Spring contacts in a mains outlet must stay free while rigid PVC is injected behind them. This piece closes the outlet's rear. Datum: the outlet's axis, seen from the rear, earth up.

- Fits a socket 19.4 × 13.4 mm, 3.5 mm deep, with 3.6 mm chamfers on the upper corners, 1 mm corner radii and 0.5° of draft.
- Three copper fingers, 2.6 × 1.2 mm, pass through it, centred at (-6.5, -4.6), (6.5, 0.6) and (-0.5, 4.6).
- It goes on over all three fingers at once, from their free ends.
- Melt presses on its rear at about 30 MPa; in front it bridges pockets of 5.4 × 7.5 mm.
- It separates poles at 250 V and must be flame retardant.
- Two per product, 200,000 a year.

Any gap would let melt through, so the cap is a solid plug that is 0.02 mm a side tight, both in the socket and on each finger. It fills the socket's full 3.5 mm depth. The outer pockets run flush with the socket's side, so the cap rests on only three of their edges. There the melt puts 30 × 5.4 × 7.5 = 1,215 N on (2 × 5.4 + 7.5) × 3.5 = 64 mm² of shear area, or 19 MPa. PBT-GF30 V0 takes that, insulates, and stays solid under PVC melt.

Tight slots are hard to find with three fingers at once. Each therefore opens to the rear in a funnel, 1 mm deep and flared at 30° a side. A 0.3 mm chamfer round the front edge leads the plug into its socket. The sides follow the socket's 0.5° draft. With no undercut, the piece comes out of a plain two-part injection mould.

The part in CadQuery (millimetres):

```python
"""Cap."""

import math
import cadquery as cq

DRAFT = 0.5  # smooth faces
POLE_X, POLE_Z = 7, 2
LINE, NEUTRAL, EARTH = (-POLE_X, -POLE_Z), (POLE_X, -POLE_Z), (0, POLE_Z)
PIN_W = 4
SPIGOT_L = 6
SOCKET = (19.4, 13.4, 3.6, 1)  # takes the cap; its skirt makes the creepage to the outside over 8
CAP_T, CAP_CHAMFER = 3.5, 0.3
CAP_TIGHT = 0.02  # a side, in the socket and on the fingers
FUNNEL_L, FUNNEL_ANGLE = 1, 30  # leads a finger into its slot
BAR_T = 1.2
BAR_W = 2.6
BAR_Z = PIN_W / 2  # from a pole's axis to its bar
FINGER_X = 0.5  # from a contact's axis to the middle of its finger
POLES = [(LINE, 1), (NEUTRAL, -1), (EARTH, -1)]  # -1: turned half round


def forward(y):
    """The plane across the product at y that looks to +Y; its x is reversed."""
    return cq.Plane(origin=(0, y, 0), xDir=(-1, 0, 0), normal=(0, 1, 0))


def keyed(plane, w, h, key, r, grow):
    """The coupler's outline, with two chamfered corners, grown a little on each side."""
    points = [(-w / 2, -h / 2), (w / 2, -h / 2), (w / 2, h / 2 - key), (w / 2 - key, h / 2), (key - w / 2, h / 2), (-w / 2, h / 2 - key)]
    # in by the radius and out again rounds the corners
    return cq.Workplane(plane).polyline(points).close().offset2D(-r).offset2D(r + grow)


def finger_slot(x, z):
    """The slot for the finger of a bar, through the cap, with the funnel at its mouth."""
    w, h = BAR_W - 2 * CAP_TIGHT, BAR_T - 2 * CAP_TIGHT
    flare = 2 * FUNNEL_L * math.tan(math.radians(FUNNEL_ANGLE))
    slot = cq.Workplane("XZ", origin=(x, -SPIGOT_L, z)).rect(w, h).extrude(-CAP_T)
    funnel = (
        cq.Workplane("XZ", origin=(x, FUNNEL_L - SPIGOT_L, z))
        .rect(w, h)
        .workplane(offset=FUNNEL_L)
        .rect(w + flare, h + flare)
        .loft(ruled=True)
    )
    return slot, funnel


def make_cap():
    cap = (
        keyed(forward(-SPIGOT_L), *SOCKET, CAP_TIGHT)
        .extrude(CAP_T, taper=DRAFT)
        .faces(">Y")
        .edges()
        .chamfer(CAP_CHAMFER)
    )
    for (x, z), turn in POLES:
        slot, funnel = finger_slot(x + turn * FINGER_X, z - turn * (BAR_Z + BAR_T / 2))
        cap = cap.cut(slot).cut(funnel)
    return cap


result = make_cap()
```
